- Ties two upright legs of a laboratory stand together, low down and at mid-height, and offers places to fix instruments later without drilling.
- Datum: the near leg's inner face. The far leg's face is at 245 mm. Both legs are 30 wide.
- Joined at each end by a corner bracket 28 wide, with one M6 x 12 screw 21 from the leg's face; the bracket is 4.5 thick there. At the far leg a second such bracket, on the side face, ties the part to a cross member.
- Sliding nuts for the screws: neck 7.8 wide, body 15.6 wide and 16 long, reaching 7 below the surface, made to pull against a 2.2 lip.
- Load: 16 N m at a joint when someone pushes the stand.
- Indoors, dry. 160 a year.

Fixing things anywhere along the rail calls for a continuous slot, which an extruded profile has already. I use 30 x 30 in 6063-T6, flush with the legs, and saw it square to 245. There is no other machining.

Each side has a slot with an 8.2 mouth between lips 2.2 thick, opening to 16.5 inside, so the sliding nut passes in from the end and can't pull out. Once the legs close the ends, later fixings need nuts that swivel in through the mouth. The slot is 9 deep. The bracket screw reaches 7.5 into it and stays 1.5 clear of the floor.

The section modulus is about 2500 mm³, so 16 N m bends it with some 6 MPa, far below what the alloy bears. The joint's friction is the limit, not the rail. The section could be lighter for strength alone; the 30 mm size is there to match the legs and to hold the slots.

CAD program (CadQuery, mm):

```python
"""Rear side rail."""

import cadquery as cq

BAR, BAR_R, SLOT, SLOT_LIP, SLOT_ROOM, SLOT_DEPTH, CORE_HOLE = 30, 2, 8.2, 2.2, 16.5, 9, 6.8
MIDDLE_LEG_Y = 210
RAIL_L = 1000
END_Y = (RAIL_L - BAR) / 2
REAR_SIDE_L = END_Y - MIDDLE_LEG_Y - BAR
SLOT_BEVEL = 4
length = REAR_SIDE_L

h, floor = BAR / 2, BAR / 2 - SLOT_DEPTH
half = [(h, SLOT / 2), (h - SLOT_LIP, SLOT / 2), (h - SLOT_LIP, SLOT_ROOM / 2), (floor + SLOT_BEVEL, SLOT_ROOM / 2),
        (floor, SLOT_ROOM / 2 - SLOT_BEVEL)]
slot = cq.Workplane("XY").polyline(half + [(x, -y) for x, y in reversed(half)]).close().extrude(length)

part = (
    cq.Workplane("XY")
    .rect(BAR, BAR)
    .extrude(length)
    .edges("|Z")
    .fillet(BAR_R)
    .faces(">Z")
    .workplane(origin=(0, 0, length))
    .hole(CORE_HOLE)
)
for angle in (0, 90, 180, 270):
    part = part.cut(slot.rotate((0, 0, 0), (0, 0, 1), angle))

result = part
```
